A 37 mm ball bearing sits in the hub of a motor's front flange, and something has to stop it from being pushed out rearward. Take the bearing's rear face as zero. The hub's end face lies 0.15 mm in front of it and is 56 mm across, with three M2.5 threads at radius 22, spaced 120° apart.

You may press only on the outer ring, whose flat face runs from 30.3 to 35 mm diameter. The bearing's rubber shield lies 0.3 mm below that face. The inner ring, 19.5 mm across, and a 17 mm shaft collar turn in the middle. Potted windings begin 3 mm behind the bearing, and the button heads of the screws take 1.3 mm of that. Beyond radius 26.5 mm, pegs on the windings come within 0.8 mm of the bearing's rear face.

The push is 150 N, and there must be no rattle when it reverses. Quantity: 10,000 a year.

With 3 mm of depth and 1.3 mm gone to the screw heads, the part has to be a thin plate. I take 1.2 mm, which leaves 0.5 mm to the windings.

The bearing stands 0.15 mm proud of the hub. The screws therefore bend the plate slightly, and it keeps pressing on the ring when the load reverses. That asks for a springy material, so it is 301 strip, blanked in a compound die that cuts bore, holes and rim together.

The 27 mm bore covers the whole flat of the outer ring and still leaves 3.7 mm a side to the inner ring. The rim is 51 mm, which leaves 2.1 mm of metal outside the 2.7 mm screw holes and stays 1 mm inside the ring of pegs. A plain round works either way up.

The model, in CadQuery:

```python
"""Bearing keeper."""

import math
import cadquery as cq

M25_CLEAR = 2.7
KEEPER_D = 51
KEEPER_BORE = 27
KEEPER_T = 1.2
KEEPER_R = 22
KEEPER_ANGLES = (90, 210, 330)


def polar(r, angle):
    return r * math.cos(math.radians(angle)), r * math.sin(math.radians(angle))


KEEPER_SCREWS = [polar(KEEPER_R, a) for a in KEEPER_ANGLES]

keeper = (
    cq.Workplane("XY")
    .circle(KEEPER_D / 2)
    .circle(KEEPER_BORE / 2)
    .pushPoints(KEEPER_SCREWS)
    .circle(M25_CLEAR / 2)
    .extrude(KEEPER_T)
)

result = keeper
```
